- Purpose: stiffen a thin cover over a pump motor's terminals, so that a leaning hand doesn't push it down on them.
- The cover is 3 mm aluminium sheet, 161 mm long. Only its first 18 mm rests on a steel strap; the rest overhangs. Two M5 screws hold it to the strap, 9 mm from its rear edge and 90 mm to each side of the centreline. On each side a steel plate stands on edge under it, 112 to 122 mm from the centreline, with its top 10 mm below the cover's underside.
- Datum: the cover's rear edge, centreline and top face.
- The stiffener runs forward from the rear edge, centred 135 mm to the far side. The cover ends at 151.5 mm on that side.
- An oil tank stands just ahead of the cover, its side 104 mm from the centreline.
- A descending deck leaves 59 mm of height above the cover along the stiffener's line.
- Hand load: 200 N at the cover's front edge.
- Volume: 12 a year, indoors, in dust.

The overhang is 143 mm, so with nothing under the cover's front edge the hand makes 200 × 0.143 = 28.6 N m at the strap. A 25 × 25 × 2 mm square tube has a section modulus of about 1,300 mm³ and sees 22 MPa. Flat bar of the same weight, laid flat, would be far less stiff.

The tube is strong enough, but nothing holds it down at the strap except the sheet. The cover's screws sit only 9 mm behind the strap's front edge, so they pull with 28.6 / 0.009 = 3,200 N. With the hand over the tube, nearly all of that hangs on the far screw. Even if a 50 mm width of sheet shares it, the section modulus there is 50 × 3² / 6 = 75 mm³ and the sheet sees 380 MPa, about twice its yield. The cover then bends at the strap, and the tube goes down with it.

So the front edge has to rest on the steel plates. Their designer is asked for a tab on each plate's top edge, 10 mm high and 20 mm long, that ends flush with the cover's front edge. It is cut with the plate's outline, and the tube needs no change for it. The plates don't have these tabs yet, and the cover isn't to be fitted without them. The tube is then carried at strap and tab, and a hand halfway between them makes 200 × 0.143 / 4 = 7.2 N m in it, or 5.5 MPa.

The cover's far edge lies 29.5 mm outside the far plate, so a hand on that corner tips the cover with 200 × 0.0295 = 5.9 N m. The far screw, 32 mm inside the plate's outer face, holds this with no more than 5.9 / 0.032 = 184 N, and a 50 mm width of sheet sees 79 MPa. In the middle of the front edge the sheet spans 224 mm between the tabs. The hand makes 200 × 0.224 / 4 = 11.2 N m there, and the same width sees 150 MPa and sags about 6 mm. The 150 MPa is under the sheet's yield of about 190 MPa, and the terminals lie 16 mm below the cover. The 79 MPa falls beside the tube's weld, whose heat softens the sheet to a yield of about 90 MPa. It is under that too, and the stiff tube spreads the load over more than 50 mm.

At 25 mm high the tube leaves 34 mm under the deck. Its inner side is 18.5 mm clear of the tank. Aluminium 6063-T6 is sold in this section and can be welded to the cover, so the part is one length sawn square, with no holes.

It is 205 mm long and runs 44 mm past the cover's front edge.

The part in CadQuery (millimetres):

```python
"""Nose rail. Drawn along z about its own middle: in place z points forward, y up and x to the far side.
The origin lies 102.5 ahead of the cover's rear edge, 135 to the far side and 12.5 above the cover's top face."""

import cadquery as cq

RAIL = 25
NOSE_RAIL_L = 205
wall = 2
r = 2

rail = (
    cq.Workplane("XY")
    .box(RAIL, RAIL, NOSE_RAIL_L)
    .edges("|Z")
    .fillet(r)
    .cut(cq.Workplane("XY").box(RAIL - 2 * wall, RAIL - 2 * wall, NOSE_RAIL_L))
)

result = rail
```
